Data cables run down both sides of a rack, in front of the gear. Please design the panel that closes each side there and holds them.

It fills a gap 124 mm wide between a corner post in front and a main post behind. It stands on the deck and ends under the roof's lip, 2140 mm higher. It is welded to the deck, and the corner post is then set against it and welded to it. Measured inboard from the rack's side, the corner post's lip reaches 24 mm, and gear passes at 30 mm. The next rack touches the side, so nothing may stand out.

The main post has nine 6 mm holes for 5.5 mm sheet screws, 19.5 mm inboard, the lowest 42 mm above the deck and the rest every 240 mm. The screws are put in from the panel's side and cut their thread in 4.5 mm holes in a rail behind the post's sheet.

Cables are held by ties up to 2 mm thick and 10 mm wide, and by straps up to 3.5 mm thick and 25 mm wide. There is no other load. The hall is dry; 4,000 panels a year, left and right alike.

A channel gives a flat wall and a flange against each post. I fold it from 2 mm DC01, 124 mm across, with its wall 8 mm in from the rack's side and 17 mm flanges. These reach 25 mm inboard, so they cover the screw line and still clear the gear by 5 mm.

Loose tie brackets would add parts and screws. Instead I press bridges out of the wall on the turret: the sheet is cut along two sides and pushed inward, with 45° ramps. Eighteen small ones leave 2.5 mm for ties, and eight longer ones leave 4 mm for straps. All stand less than 9 mm off the wall's outer face, within the flanges' depth.

Both flanges have the nine 6 mm screw holes, although only the one at the main post uses them. The panel can then be turned about its upright axis for the other side.

CAD program (CadQuery, mm):

```python
"""Cable panel, upright: x = 0 is the wall's outer face, y = 0 the middle of its width, and z = 0 lies 1092 mm above the deck."""

from math import pi, tan
import cadquery as cq


def both(*values):
    return [s * v for v in values for s in (-1, 1)]


WIDTH = 600
HEIGHT = 2286
SIDE = WIDTH / 2
T = 2  # sheet of the upper frame
BEND_R = 2.5  # inside radius
OU = 48
DECK = 100
POST_L = HEIGHT - T - DECK
POST_Z = DECK + POST_L / 2
CORNER_D = 70
FRONT_Y = 194
CANOPY_H = 46
LIP_Z = HEIGHT - CANOPY_H
PANEL_X, PANEL_D, PANEL_L, PANEL_FLANGE = SIDE - 8, FRONT_Y - CORNER_D, LIP_Z - DECK, 17
BRIDGE_W = 30
BRIDGES = {(26, 4.5): [z + d for z in [0] + both(142, 442, 662, 872) for d in both(20)],  # (length, height): for cable ties
           (50, 6): both(275, 567, 757, 977)}  # for straps
PANEL_CLEAR = 6
PANEL_SCREWS = [(280.5, 142 + 5 * OU * n) for n in range(9)]  # x from the rack's middle, z from the floor
PANEL_HOLES = [(x - PANEL_X, z - POST_Z) for x, z in PANEL_SCREWS]


def straps(root, places, length, width, height):
    """Trapezoidal blocks that stand on the plane x = root and rise toward -x."""
    section = (
        cq.Sketch()
        .push([(root - height / 2, z) for z in places])
        .trapezoid(length, height, 45, angle=90)
    )
    return cq.Workplane("XZ").placeSketch(section).extrude(width / 2, both=True)


# Folded sheet, open toward -x
y, r = PANEL_D / 2, BEND_R + T
panel = (
    cq.Workplane("XY", origin=(0, 0, -POST_L / 2))
    .moveTo(-PANEL_FLANGE, -y)
    .lineTo(-r, -y)
    .tangentArcPoint((0, -y + r), relative=False)
    .lineTo(0, y - r)
    .tangentArcPoint((-r, y), relative=False)
    .lineTo(-PANEL_FLANGE, y)
    .lineTo(-PANEL_FLANGE, y - T)
    .lineTo(-r, y - T)
    .tangentArcPoint((-T, y - r), relative=False)
    .lineTo(-T, -y + r)
    .tangentArcPoint((-r, -y + T), relative=False)
    .lineTo(-PANEL_FLANGE, -y + T)
    .close()
    .extrude(PANEL_L)
)

# Screw holes through both flanges
panel = panel.cut(
    cq.Workplane("XZ").pushPoints(PANEL_HOLES).circle(PANEL_CLEAR / 2).extrude(PANEL_D, both=True)
)

# Straps, cut along both sides and pressed out toward -x
ramp = T * tan(pi / 8)  # keeps the thickness on the 45 degree ramps
for (length, height), places in BRIDGES.items():
    panel = panel.union(straps(-T, places, length + ramp, BRIDGE_W, height))
    panel = panel.cut(straps(0, places, length - ramp, BRIDGE_W, height))

result = panel
```
